- Lid for a wiring hatch in the shoulder of a small robot. It comes off for service.
- Datum: hatch centre, on a flat face. The hatch is 26 mm along x and 28 mm along y.
- Two M3 threads in the face, at x ±31, y 0.
- An earth terminal is screwed to the same face at x 19, y 0. Its washer is 9 mm across, its lead runs to the hatch, and it stands 4.6 mm high. The lid must cover it.
- The shoulder's flanks are at x ±39.5, and the upper arm turns 1.5 mm outside them.
- No load but handling; IP30, indoors.
- One per robot, 1,000 a year.

The lid has to clear a terminal beside the hatch, so a flat plate will not do. I make a shallow box, 54 × 40 × 8 mm, moulded in ABS with a 2 mm wall.

- Inside height is 6 mm, against 4.6 mm for the terminal. Inside length is 50 mm, so the wall passes the washer's edge at x 23.5 with 1.5 mm to spare.
- Its rim stands on the flat face outside the hatch and closes it without a seal, which IP30 allows.
- Two ears, 2.5 mm thick, carry the screws outside the box, so no boss takes room from the lead. Over the ears it is 71 mm long, inside the shoulder's 79 mm.
- The sides have 3° of draft and the top edge is rounded.

CAD program (CadQuery, mm):

```python
"""Shoulder cover."""

import cadquery as cq

CLEAR = {3: 3.4, 4: 4.5, 5: 5.5, 6: 6.6, 8: 9}
LID_EAR = 4
EAR_T = 2.5
SHOULDER_LID = (54, 40, 8)
COVER_WALL = 2


def rounded_rectangle(length, width, radius):
    return cq.Sketch().rect(length, width).vertices().fillet(radius)


def lid_body(size, inset=0):
    length, width, height = size
    return (
        cq.Workplane("XY")
        .placeSketch(rounded_rectangle(length - 2 * inset, width - 2 * inset, 7 - inset))
        .extrude(height - inset, taper=3)
        .faces(">Z")
        .edges()
        .fillet(4 - inset)
    )


def lid_holes(size):
    x = size[0] / 2 + LID_EAR
    return [(x, 0), (-x, 0)]


ears = (
    cq.Workplane("XY")
    .placeSketch(rounded_rectangle(SHOULDER_LID[0] + 4 * LID_EAR + 1, 14, 4))
    .extrude(EAR_T, taper=3)
)
openings = (
    cq.Workplane("XY")
    .pushPoints(lid_holes(SHOULDER_LID))
    .circle(CLEAR[3] / 2)
    .extrude(EAR_T + 1, taper=-1)
)

cover = (
    lid_body(SHOULDER_LID)
    .union(ears)
    .cut(lid_body(SHOULDER_LID, COVER_WALL))
    .cut(openings)
)

result = cover
```
